The rollers under our crawler base carry it on its rubber tracks. Design the turning shell. Measure from the track's middle.

Guide horns stand on the rubber from 14 to 36 mm out on both sides, 22 high; beyond them the rubber is flat out to 72. Above lies a spring pack, 105 across, with its axis 169 above the rubber. The frame's saddles leave 132 between them.

Inside go two taper roller bearings, 25 × 52 × 16.25, back to back with their cups' inner faces 57 apart, and at each end a cassette seal, 60 outside and 13 wide, with its outer face 60 out. The shell is filled with oil once, through an M10 × 1 taper plug.

One roller may carry 9.2 kN. It works in clay and grit with no service. 1,200 a year; our foundry's hardenable steel is 42CrMo4.

A dumbbell straddles the horns. Its two treads run from 40 to 62 mm out, 4 mm clear of them, and its 64 mm waist passes about 10 mm over their tips. At 130 mm across the treads it still misses the spring pack by more than 5 mm. Overall it is 124 mm wide, 4 mm a side inside the saddles.

From bar it would start at 12.9 kg and finish at 3.6, so at 1,200 a year it is sand-cast in 42CrMo4. Dishes 16 mm deep in both ends leave an 8 mm rim and a hub 120 mm long round the seals.

The bearing seats are turned and ground 0.05 mm under 52, because the outer rings turn under a load that stands still, and would creep in a loose fit. Between them a 46 mm bore forms the cups' shoulders and holds oil. The plug's hole goes through the waist, where nothing touches it. The treads are induction-hardened against grit.

The model, in CadQuery:

```python
"""Roller shell. A casting; its two hardened treads run on the rubber, and its waist clears the horns. It is filled for life with 45 ml of gear oil, under a cushion of air."""

import math
import cadquery as cq

EDGE = 0.5
ROLLER_R, ROLLER_W = 65, 124
WAIST_R, WAIST_W, FLANGE_GAP, RIM_T = 32, 66, 80, 8
ROLLER_HUB_R, ROLLER_HUB_W, DISH_R, DISH_AT = 37, 120, (39, 55), 46
ROLLER_BEARING = (25, 52, 16.25)
ROLLER_SEAL = (35, 60, 13)
ROLLER_SEAT = 28.5
ROLLER_BORE = 46
ROLLER_PRESS = 0.05
FILL_D = 10


def both_ends(half):
    """A turned outline (r, z) that is symmetric about z = 0."""
    return [*half, *[(r, -z) for r, z in reversed(half)]]


def turned(outline, blends, radius):
    """Revolved about z; the corners among blends are rounded."""
    return (
        cq.Workplane("XZ")
        .polyline(outline)
        .close()
        .revolve(360, (0, 0, 0), (0, 1, 0))
        .edges("%CIRCLE")
        .filter(lambda e: any(math.dist((e.radius(), e.Center().z), corner) < 0.01 for corner in blends))
        .fillet(radius)
    )


def bore_seats(bearing, seat_at, seal, face, press):
    """The bearing's seat and the seal's: radius, shoulder and mouth."""
    seal_at = face - seal[2]
    return ((bearing[1] - press) / 2, seat_at, seal_at), (seal[1] / 2, seal_at, face)


def bearing_bore(bore, seats, stock=0):
    """From the middle out to one face; each seat has a filled corner and a lead-in. stock is left a side for grinding."""
    steps = [point for r, low, high in seats for point in ((r - EDGE, low), (r - stock, low + EDGE - stock), (r - stock, high - 2 * (EDGE + stock)), (r + EDGE, high))]
    return [(bore / 2, seats[0][1]), *steps]


CAST_BLEND = 4
ROLLER_TREAD = [(ROLLER_R - 2, ROLLER_W / 2), (ROLLER_R, ROLLER_W / 2 - 2), (ROLLER_R, FLANGE_GAP / 2 + 3), (ROLLER_R - 3, FLANGE_GAP / 2)]
ROLLER_SEATS = bore_seats(ROLLER_BEARING, ROLLER_SEAT, ROLLER_SEAL, ROLLER_HUB_W / 2, ROLLER_PRESS)
ROLLER_WAIST = (WAIST_R, WAIST_W / 2)
ROLLER_DISH = [(ROLLER_HUB_R, ROLLER_HUB_W / 2), *[(r, DISH_AT) for r in DISH_R], (ROLLER_R - RIM_T, ROLLER_W / 2)]
ROLLER_FILL, ROLLER_FILL_DEPTH = (EDGE - WAIST_R, 0, 0), WAIST_R - ROLLER_BORE / 2 + 1

shell = turned(
    both_ends([*bearing_bore(ROLLER_BORE, ROLLER_SEATS), *ROLLER_DISH, *ROLLER_TREAD, ROLLER_WAIST]),
    both_ends([ROLLER_WAIST, *ROLLER_DISH[1:3]]),
    CAST_BLEND,
)
fill = cq.Workplane("YZ", origin=ROLLER_FILL).circle(FILL_D / 2).extrude(ROLLER_FILL_DEPTH, both=True)

result = shell.cut(fill)
```
